The robot's fold-out intake swings between two upright plates on the sides of the frame. This one also carries the outer ends of the swing gearbox. One a year.

Take x from the robot's middle toward the intake and z from the floor. The plate lies against the frame rail's outer face (z = 35 to 85), which has 5.2 mm holes at x = 112.5, 162.5 and 212.5, z = 47.5 and 72.5. The bumper leaves 11 mm beside the rail, up to z = 160. The frame's front is at x = 355.

Flanged bearings, 28 mm across, sit at the intake's pivot (316, 328), the pinion shaft (240.5, 364.8) and the layshaft (260.5, 262.2). Three posts to an inner plate take M5 screws at (205, 205), (340, 233) and (198, 361). The lowered intake rests on the second of these with about 850 N when the motor still pushes at its limit. The pinion's teeth push with up to 800 N. Other robots will hit the intake.

Gear and belt centres depend on this plate, so it must not flex like plastic. I use 6 mm 6061, laser-cut, with the three bearing seats bored afterwards in one set-up. Six millimetres fills the flanged bearings' seats and leaves 5 mm to the bumper for the rivet heads.

The foot lies along the rail and takes six rivets in two rows, 100 mm long, which hold the plate against tipping when the intake is hit. From there it rises as one broad web to the pivot. Its front edge follows the frame's front at x = 355 and goes no further. At the top a large radius runs over the pivot, and the back edge takes in the pinion shaft and the upper post.

The posts are screwed on through 5.5 mm holes and tie this plate to the inner one, which shares the stop's load. Round the layshaft's seat the web stays whole, as nothing on this robot is screwed to it there. The plate is powder-coated with the seats masked, to keep their fit.

The part in CadQuery (millimetres):

```python
"""Near cheek, drawn flat: y is the height above the floor, and z = 0 is the face against the rail."""

from math import asin, atan2, cos, degrees, dist, pi, radians, sin, tan
import cadquery as cq

WIDE = 50
HOLE_PITCH, TUBE_HOLE = 12.5, 5.2
PLATE = 6
CLEAR = {3: 3.4, 4: 4.5, 5: 5.5, 6: 6.6}
STANDOFF_D = 10
BEARING_D = 28
PRESS = 0.02
BEARING_SEAT = BEARING_D - PRESS
COARSE = 2
BELT_PITCH = 5


def polar(radius, angle, centre=(0, 0)):
    return centre[0] + radius * cos(radians(angle)), centre[1] + radius * sin(radians(angle))


def heading(a, b):
    return degrees(atan2(b[1] - a[1], b[0] - a[0]))


def centres(teeth, other, module):
    return module * (teeth + other) / 2


def belt_length(teeth, other, span):
    lean = asin((teeth - other) * BELT_PITCH / (2 * pi * span))
    return 2 * span * cos(lean) + BELT_PITCH * ((teeth + other) / 2 + (teeth - other) * lean / pi)


def belt_span(teeth, other, length):
    """The centres at which a stock belt of that length is taut."""
    span = length / 2
    for _ in range(20):
        span += (length - belt_length(teeth, other, span)) / 2
    return round(span, 2)


FRAME = 710
RAIL_Z = 35
RAIL_TOP = RAIL_Z + WIDE
CHEEK_RIVETS = [(x, z) for x in (112.5, 162.5, 212.5) for z in (-HOLE_PITCH, HOLE_PITCH)]
ARM_PINION_TEETH = 14
INTAKE_PIVOT, INTAKE_SWING, RING_TEETH = (316, 328), 148, 70
SWING_TEETH = (36, 24)
SWING_SPAN = belt_span(*SWING_TEETH, 360)
SWING_PINION = polar(centres(RING_TEETH, ARM_PINION_TEETH, COARSE), 154, INTAKE_PIVOT)
SWING_LAY = polar(SWING_SPAN, -79, SWING_PINION)
SIDE_FOOT = 366
SIDE_HEEL = (347, 397), (322, 503)  # the edge that the deployed intake rests on


def deployed(point):
    return polar(dist(INTAKE_PIVOT, point), heading(INTAKE_PIVOT, point) - INTAKE_SWING, INTAKE_PIVOT)


HEEL_POST = deployed(polar(STANDOFF_D / 2, heading(*SIDE_HEEL) - 90, polar(24, heading(*SIDE_HEEL), SIDE_HEEL[0])))
CHEEK_POSTS = [(205, 205), HEEL_POST, (198, SIDE_FOOT - STANDOFF_D / 2)]  # the intake rests on the second when it is down, and on the last when it is stowed


def outline(corners):
    """A closed profile through corners (x, y, radius)."""
    ends = []
    for before, (x, y, radius), after in zip(corners[-1:] + corners, corners, corners[1:] + corners[:1]):
        at = cq.Vector(x, y)
        a, b = (cq.Vector(*before[:2]) - at).normalized(), (cq.Vector(*after[:2]) - at).normalized()
        half = a.getAngle(b) / 2
        back = radius / tan(half)
        ends.append((at + a * back, at + (a + b).normalized() * (radius / sin(half) - radius), at + b * back))
    start, middle, end = ends[0]
    profile = cq.Workplane("XY").moveTo(start.x, start.y).threePointArc(middle, end)
    for start, middle, end in ends[1:]:
        profile = profile.lineTo(start.x, start.y).threePointArc(middle, end)
    return profile.close()


def make_near_cheek():
    return (
        outline([(100, RAIL_Z + 2, 5), (240, RAIL_Z + 2, 5), (FRAME / 2, 110, 20), (FRAME / 2, 170, 100), (332, 442, 52), (150, 354, 6), (164, 140, 30), (100, RAIL_TOP, 10)])
        .pushPoints([INTAKE_PIVOT, SWING_PINION, SWING_LAY])
        .circle(BEARING_SEAT / 2)
        .pushPoints([(x, RAIL_Z + WIDE / 2 + z) for x, z in CHEEK_RIVETS])
        .circle(TUBE_HOLE / 2)
        .pushPoints(CHEEK_POSTS)
        .circle(CLEAR[5] / 2)
        .extrude(PLATE)
    )


result = make_near_cheek()
```
